We need the internal gear that turns a rover's wheel. Three planets on fixed pins drive it, and it drives the aluminium hub shell around it.

- Planets: 57 teeth, module 0.8, pressure angle 20 degrees, profile shift -0.35, 10 mm wide. Their axes lie 27.6 mm from the wheel's axis.
- Hub shell: bore 120 mm, ending at a shoulder. The planets' outboard faces are level with that shoulder.
- Six M4 screws come through the shoulder from outboard on a 111 mm circle and reach 8.5 mm past it.
- A fixed plate, 118 mm across, lies 12 mm inboard of the shoulder.
- Peak torque 42 N m, in both directions.
- The shell is slid over the planets by hand, from outboard, with this gear already in it.
- Runs in grease. 160 a year.

The centre distance fixes the tooth count: 2 x 27.6/0.8 + 57 = 126. At 42 N m each planet pushes with 42/0.0504/3 = 278 N, which suits 42CrMo4.

The blank is turned to 119.92 mm outside, a sliding fit in the shell, and 10 mm wide like the planets. That leaves 2 mm to the fixed plate. The tooth spaces are then broached. With 126 teeth the flanks are so nearly straight that plain-sided spaces stay within 0.03 mm of the involute, so the cutter needs no curved profile.

The six M4 holes are tapped in the gear itself, since the screws arrive from outboard. Each takes 42/0.0555/6 = 126 N of the drive. They leave about 2.4 mm of steel to the tooth roots and to the outside.

The inboard ends of the teeth have a 0.8 mm lead-in, because that side meets the planets first and nobody can see them mesh.

The part in build123d (millimetres):

```python
"""Ring gear. Its inboard end lies on z = 0, and the hub shell's shoulder on z = 10."""

import math
from build123d import *

GEAR_W = 10
SHELL_BORE = 120
MODULE, PRESSURE_ANGLE, BACKLASH = 0.8, 20, 0.06
RING_TEETH = 126
SHIFT = 0.35
EASY = 0.08


def circle_of(count, radius, start=0):
    """Points evenly spaced on a bolt circle."""
    return [polar(radius, start + 360 * k / count) for k in range(count)]


def polar(radius, angle):
    return radius * math.cos(math.radians(angle)), radius * math.sin(math.radians(angle))


RING_HOLES = circle_of(6, 55.5, 30)


def broken(profile):
    """A turned profile of (diameter, z) or (diameter, z, chamfer), as points (radius, z) with its chamfers cut."""
    corners, points = [Vector(p[0] / 2, p[1]) for p in profile], []
    for k, (corner, given) in enumerate(zip(corners, profile)):
        near = (corners[k - 1], corners[(k + 1) % len(corners)])
        points += [corner + (n - corner).normalized() * given[2] for n in near] if len(given) > 2 else [corner]
    return [(p.X, p.Y) for p in points]


def outline(points, radius=0, plane=Plane.XY):
    """A sketch through the points, with its corners rounded."""
    with BuildSketch(plane) as sketch:
        Polygon(*points, align=None)
        if radius:
            fillet(sketch.vertices(), radius)
    return sketch.sketch


def spin(profile, mode=Mode.ADD):
    revolve(outline(broken(profile), plane=Plane.XZ), Axis.Z, mode=mode)


def rounds(d, spots, start, end, plane=Plane.XY, mode=Mode.ADD):
    """Cylinders at the spots of a plane, from one height to another."""
    with Locations(*[plane.location * Pos(x, y, (start + end) / 2) for x, y in spots]):
        Cylinder(d / 2, abs(end - start), mode=mode)


def holes(d, spots, start, end, plane=Plane.XY):
    rounds(d, spots, start, end, plane, Mode.SUBTRACT)


def flank(teeth, shift, radius, thinned):
    """Half the angle of an involute tooth at that radius, in degrees."""
    alpha = math.radians(PRESSURE_ANGLE)
    here = math.acos(min(1, MODULE * teeth / 2 * math.cos(alpha) / radius))
    return math.degrees((math.pi / 2 + 2 * shift * math.tan(alpha) - thinned / MODULE) / teeth + math.tan(alpha) - alpha - math.tan(here) + here)


def ring_of(bore, outside, start, end, chamfer=0):
    """The profile of a plain ring."""
    return [(d, z, chamfer) if chamfer else (d, z) for d, z in ((bore, start), (outside, start), (outside, end), (bore, end))]


TOOTH_LEAD_IN = 0.8
RING_TIP_D = MODULE * (RING_TEETH - 2 - 2 * SHIFT)
RING_GEAR = [(RING_TIP_D, 0, TOOTH_LEAD_IN), *ring_of(RING_TIP_D, SHELL_BORE - EASY, 0, GEAR_W, 0.3)[1:]]
RING_SPACES = [polar(radius, 360 * k / RING_TEETH + way * flank(RING_TEETH, -SHIFT, radius, -2 * BACKLASH)) for k in range(RING_TEETH)
               for radius, way in ((RING_TIP_D / 2, -1), (RING_TIP_D / 2 + 2.25 * MODULE, -1), (RING_TIP_D / 2 + 2.25 * MODULE, 1), (RING_TIP_D / 2, 1))]

with BuildPart() as ring:
    spin([(0, 0), *RING_GEAR[1:3], (0, GEAR_W)])
    extrude(outline(RING_SPACES), amount=GEAR_W, mode=Mode.SUBTRACT)
    spin([(0, 0), (RING_TIP_D + 2 * TOOTH_LEAD_IN, 0), (RING_TIP_D - 2, TOOTH_LEAD_IN + 1), (0, TOOTH_LEAD_IN + 1)], Mode.SUBTRACT)
    holes(4, RING_HOLES, 0, GEAR_W)

result = ring.part
```
